A rocking arm carries the diamond tip of a roughness pickup and moves two sensor plates. Distances run rearward from the stylus's axis, in mm.

- Stylus: upright shank, 0.5 in diameter and 4.1 long, held in the arm.
- Hinge at 37.5. The arm is held in a saddle from 38.5 to 41, bore 1.22.
- Sensor plates, 4 long, centred at 29.5 and 45.5, with round-bottomed seats 1.25 in diameter.
- The arm swings inside a tube of bore 2 from 1 to 26.5. Ahead of that it swings in the skid head, whose bore of 2 sits 0.22 higher. The stylus needs 0.1 of free movement up and down.
- Free length: from 1.8 ahead of the stylus to 52 behind.
- The tip may press on the work with under 4 mN in all; the hinge spring uses about 2, so the arm's own weight may add 0.5 at most.
- It must follow fine peaks, so low inertia counts.
- 2,000 a year.

Weight decides this part. I cut it from drawn 6061 tube, 1.2 mm outside with a 0.2 mm wall, which fits the saddle and the plates' seats as it comes.

It is 48.5 mm long, from 1 mm ahead of the stylus to the rear edge of the second plate. That weighs 0.63 x 48.5 x 0.0027 = 0.08 g. Its centre lies 14 mm ahead of the hinge, so it adds about 0.3 mN at the tip. The same tube in steel would add 0.9 and break the limit.

A tube also stays stiff for its weight: 2 mN at the tip bends it about 7 µm, a steady offset that drops out of the trace.

In the 2 mm bore it has 0.4 mm of room all round. In the skid head's higher bore 0.18 mm is left below it, which still covers the 0.1 needed. The only machining is a 0.55 mm cross hole through both walls, drilled in a jig. Held at two walls, the 0.5 mm shank stands upright while its bond cures.

The part in FreeCAD (millimetres):

```python
"""Stylus arm. z runs rearward from its front end, 1 mm ahead of the stylus's axis; y is up."""

import FreeCAD as App
import Part
from FreeCAD import Vector

PICKUP_Y = 78.5
BOND = 0.05
HEAD_Y = 103.5
STYLUS_AT = 3
STYLUS_D = 0.5
STYLUS_Y = HEAD_Y - STYLUS_AT
LEVER_D, LEVER_WALL, LEVER_TIP = 1.2, 0.2, 1
PIVOT_AT = 15.5
COIL_ARM = 8
COILS = (PIVOT_AT - COIL_ARM, PIVOT_AT + COIL_ARM)  # push-pull: one gap closes as the other opens
FERRITE_L = 4
LEVER_L = STYLUS_Y + LEVER_TIP - PICKUP_Y + COILS[1] + FERRITE_L / 2


def tube(d, bore, length):
    return Part.makeCylinder(d / 2, length).cut(Part.makeCylinder(bore / 2, length))


lever = tube(LEVER_D, LEVER_D - 2 * LEVER_WALL, LEVER_L)
stylus_hole = Part.makeCylinder(
    (STYLUS_D + BOND) / 2, 2 * LEVER_D, Vector(0, -LEVER_D, LEVER_TIP), Vector(0, 1, 0)
)
lever = lever.cut(stylus_hole)

result = lever
Part.show(result)
```
